500 a year: a ring that holds a rotating draw nut to the sliding wedge of a lathe chuck and passes on its 22 kN rearward pull.

Depths are from the chuck's face, wedge forward. The ring seats on the wedge at 47, inside a 92 mm skirt that ends at 53. The nut has a flange 72 mm across, from 47 to 52, and a 68 mm body to 64. It must turn by hand, and its twelve shallow grooves need a sprung 3 mm ball at depth 55.5, midway between two jaws.

Three jaw hooks, 22 mm wide and 120° apart, reach depth 54. Six M5 x 25 cap screws, class 12.9 and tightened to 10 N m, go into the wedge on an 81 mm circle, 35° and 85° on from each hook; their threads start at depth 38.

The lathe's plate lies at depth 75, with a bore of 79.6 to 82.6 mm. The ring must end the wedge's stroke there after 16 mm.

The stroke sets the main face: a shoulder at depth 59 meets the plate at 75 after 16 mm. A 78 mm spigot goes on to depth 62 and enters even the smallest plate bore with 0.8 mm to spare all round. It lengthens the nut's bearing without touching the plate.

I turn the ring from toughened 42CrMo4 tube, then mill and drill it. A 72.2 mm recess, 5.2 mm deep, leaves the nut's flange 0.2 mm of float. Three slots, 24 mm wide and open to depth 54.5, clear the hooks.

Each screw takes 22/6 = 3.7 kN, plus prying, because the flange bears about 5.5 mm inside their circle and the ring can tip on its outer edge, 5 mm outside it. At worst that adds 22/6 x 5.5/5 = 4.0 kN, which makes 7.7 kN. Tightened to 10 N m, a screw has a preload of about 10/(0.2 x 0.005) = 10,000 N, or 10 kN, so the ring stays clamped; a class 8.8 screw, good for only about 7 kN, must not take its place. The heads seat at 53.7, which puts 15.7 mm of free screw ahead of the thread, and their 5 mm height stays 0.3 mm under the stop shoulder.

One radial 3.3 mm hole takes the ball and its spring. Its outer end is tapped M4 for a set screw.

The model, in build123d:

```python
"""Retaining ring."""

from build123d import *

JAWS = 3
JAW_ANGLES = [k * 360 / JAWS for k in range(JAWS)]
SECTOR = 180 / JAWS  # from a jaw to the middle between two jaws
WEDGE_STROKE = 16
PLAY = 0.04  # ground sliding fits and turned pilots
GAP = 0.3  # between faces that must not touch
EDGE = 0.5  # lead-in chamfers
BODY_L = 81
RECESS_DEEP = 6
RECESS_Z = RECESS_DEEP - BODY_L
HEAD_W = 22
HOOK_Z = -54
WEDGE_REAR = -47
RING_D, RING_REAR = 92, RECESS_Z + 13
RING_SHOULDER = RECESS_Z + WEDGE_STROKE  # lands on the face of the adapter plate, and so ends the closing stroke
SPIGOT_D = 78  # passes into the bore, 79.6 to 82.6, of the adapter plate for a size 5 spindle nose
RING_CIRCLE, RING_SPREAD = 81, 25
RING_SCREW_ANGLES = [a + SECTOR + side * RING_SPREAD for a in JAW_ANGLES for side in (-1, 1)]
RING_HEAD_W, RING_HEAD_SEAT = 9.5, RING_SHOULDER + 5.3  # the heads lie under the shoulder
RING_SLOT_W, RING_SLOT_FLOOR = HEAD_W + 2, HOOK_Z - 0.5
NUT_D = 68
FLANGE_D = 72
FLANGE_T = 5
NUT_FLOAT, NUT_PLAY = 0.2, 0.1  # along the axis, and on its diameter in the ring
DETENT_Z, DETENT_ANGLE, DETENT_BORE = -55.5, SECTOR, 3.3
PLUG_THREAD = 4
PLUG_TAPPED = 5.3
SCREW_HOLE = 5.5

outside, spigot, bore, recess = (RING_D - PLAY) / 2, SPIGOT_D / 2, (NUT_D + NUT_PLAY) / 2, FLANGE_D / 2 + NUT_PLAY
floor = WEDGE_REAR - FLANGE_T - NUT_FLOAT
screws = [Rot(0, 0, a) * Pos(RING_CIRCLE / 2, 0) for a in RING_SCREW_ANGLES]
with BuildPart() as ring:
    with BuildSketch(Plane.XZ):
        Polygon(
            (recess + GAP, WEDGE_REAR), (outside - EDGE, WEDGE_REAR), (outside, WEDGE_REAR - EDGE),
            (outside, RING_SHOULDER + EDGE), (outside - EDGE, RING_SHOULDER), (spigot, RING_SHOULDER),
            (spigot, RING_REAR + EDGE), (spigot - EDGE, RING_REAR), (bore + GAP, RING_REAR), (bore, RING_REAR + GAP),
            (bore, floor - GAP), (bore + GAP, floor), (recess, floor), (recess, WEDGE_REAR - GAP), align=None)
    revolve(axis=Axis.Z)
    # Slots that clear the hooks
    with BuildSketch(Plane.XY.offset(RING_SLOT_FLOOR)):
        with PolarLocations(outside, JAWS):
            Rectangle(outside, RING_SLOT_W)
    extrude(amount=WEDGE_REAR - RING_SLOT_FLOOR, mode=Mode.SUBTRACT)
    # Screw holes, with head pockets open to the outside
    with BuildSketch(Plane.XY.offset(RING_REAR)):
        with Locations(screws):
            Circle(SCREW_HOLE / 2)
    extrude(amount=WEDGE_REAR - RING_REAR, mode=Mode.SUBTRACT)
    with BuildSketch(Plane.XY.offset(RING_REAR)):
        with Locations(screws):
            Circle(RING_HEAD_W / 2)
            Rectangle(RING_HEAD_W, RING_HEAD_W, align=(Align.MIN, Align.CENTER))
    extrude(amount=RING_HEAD_SEAT - RING_REAR, mode=Mode.SUBTRACT)
    # Detent hole
    with Locations(Rot(0, 0, DETENT_ANGLE) * Pos(outside, 0, DETENT_Z) * Rot(0, 90, 0)):
        CounterBoreHole(DETENT_BORE / 2, PLUG_THREAD / 2, PLUG_TAPPED, outside)

result = ring.part
```
